Carried in a pouch, a pair of pruners must stay shut against its own spring, and the thumb must free it. Seen from above, with y toward the jaws, the piece turns on a 7.2 mm screw shoulder at the origin, on a spring washer 0.8 mm high; it has to catch a hardened plate on the other handle, whose edge runs straight along y 15.1 from x −2 to 3.2, between rounded corners, and stands up to 2.3 mm above the washer's seat, and which presses back with 170 N. Ahead of the screw its own handle drops into a deep recess, with walls from (0.5, 5.2) toward (50, −2) and toward (−28, 56), that can limit the swing to 30 degrees. The thumb reaches about 20 mm behind the screw; 100,000 a year, outdoors.

The plate's height and the washer leave 1.5 mm, so that is the sheet: mild steel DC01, blanked, pressed, case-hardened and painted. The nose is flat and touches the plate on both sides of the line through the screw, so the 170 N can't turn it out. Nearly 3 mm of flat contact at 1.5 mm thickness gives about 40 MPa. A tail reaches 26.5 mm behind the screw, with a crown raised 2.2 mm for the thumb to find without looking. It is a shallow form, well away from the hole, so the hole stays round. For the stops I bend down a tab 3 mm wide and 3.5 mm deep, 7 mm from the screw. It hangs in the corner of the recess and meets one wall when locked and the other when open, so no extra pin is needed. The hole is 7.4 mm, to turn freely on the shoulder.

CAD program (FreeCAD, mm):

```python
"""Latch. Its underside lies at z 0, which is 0.8 mm above the washer's seat."""

import math

import FreeCAD as App
import Part
from FreeCAD import Vector

SHEET_T = 1.5
LATCH = [(1.5, 15, 0.8), (-5, 15, 1), (-11, -1, 60), (-6.5, -26.5, 3.2), (0, -26.5, 3.2), (1, -6, 2), (5.5, -3, 5),
         (5.5, 1.7, 5)]
CROWN_AT, CROWN_H, CROWN_ACROSS, CROWN_ALONG, CROWN_BLEND = (-3.5, -20), 2.2, 5.2, 36, 4  # place, height and radii
TAB_ANGLE, TAB_INSIDE, TAB_W, TAB_H, TAB_R = 52, 7, 3, 3.5, 1.2
SHOULDER_D = 7.2
LATCH_BORE = SHOULDER_D + 0.2

X, Z = Vector(1, 0, 0), Vector(0, 0, 1)


def turned(x, y, angle):
    a = math.radians(angle)
    return x * math.cos(a) - y * math.sin(a), x * math.sin(a) + y * math.cos(a)


def outline(corners):
    """A face with a closed outline, each corner given as x, y and its radius."""
    points = [Vector(x, y, 0) for x, y, _ in corners]
    bends = []
    for i, (_, _, radius) in enumerate(corners):
        corner = points[i]
        back = (points[i - 1] - corner).normalize()
        ahead = (points[(i + 1) % len(points)] - corner).normalize()
        half = back.getAngle(ahead) / 2
        reach = radius / math.tan(half)
        middle = corner + (back + ahead).normalize() * (radius / math.sin(half) - radius)
        bends.append((corner + back * reach, middle, corner + ahead * reach, radius))
    edges = []
    for i, (start, middle, end, radius) in enumerate(bends):
        edges.append(Part.LineSegment(bends[i - 1][2], start).toShape())
        if radius:
            edges.append(Part.Arc(start, middle, end).toShape())
    return Part.Face(Part.Wire(edges))


def crown_form(lift):
    """All that lies under the latch's underside (lift 0) or under its face (lift SHEET_T), to just past its tip."""
    x, y = CROWN_AT
    axis = Vector(x, y, CROWN_H - CROWN_ALONG)
    centre = axis + Vector(0, CROWN_ALONG - CROWN_ACROSS, 0)
    # the circle starts on the side of the axis, which keeps the seam out of the crown
    circle = Part.makeCircle(CROWN_ACROSS + lift, centre, Z).rotated(centre, Z, -90)
    # the crown stops short of its far end, so that its rim is an open curve and the blend has no seam
    ring = Part.Face(Part.Wire([circle])).revolve(axis, X, 105)
    block = Part.makeBox(50, 100, 2 * CROWN_ALONG, Vector(x - 25, y - 50, lift - 2 * CROWN_ALONG))
    beyond = Part.makeBox(60, 60, 4 * CROWN_ALONG, Vector(x - 30, y - 8 - 60, -3 * CROWN_ALONG))
    form = ring.fuse(block).cut(beyond)
    rim = [edge for face in form.Faces if isinstance(face.Surface, Part.Toroid)
           for edge in face.Edges if edge.BoundBox.YMax > y]
    return form.makeFillet(CROWN_BLEND - lift, rim)


def latch_outline(reach):
    """The latch from above, with its tab out to a reach from the screw."""
    half = TAB_W / 2
    tab = [(5.3, -half, 0.6), (reach, -half, 0), (reach, half, 0), (3, half, SHEET_T / 2)]
    return outline([*LATCH, *((*turned(x, y, TAB_ANGLE), radius) for x, y, radius in tab)])


root, outside = TAB_INSIDE - TAB_R, TAB_INSIDE + SHEET_T
below = Vector(0, 0, -SHEET_T)

blank = latch_outline(root).translated(below).extrude(Vector(0, 0, 2 * (CROWN_H + SHEET_T)))

tab = (
    outline([(0, 0, 0), (TAB_INSIDE, 0, TAB_R), (TAB_INSIDE, -TAB_H, 0), (outside, -TAB_H, 0),
             (outside, SHEET_T, TAB_R + SHEET_T), (0, SHEET_T, 0)])
    .translated(Vector(0, 0, -TAB_W / 2))
    .extrude(Vector(0, 0, TAB_W))
    .rotated(Vector(), X, 90)
    .rotated(Vector(), Z, TAB_ANGLE)
)

bore = Part.makeCylinder(LATCH_BORE / 2, 3 * SHEET_T, below)

latch = crown_form(SHEET_T).cut(crown_form(0)).common(blank).fuse(tab).cut(bore).removeSplitter()

result = latch
Part.show(result)
```
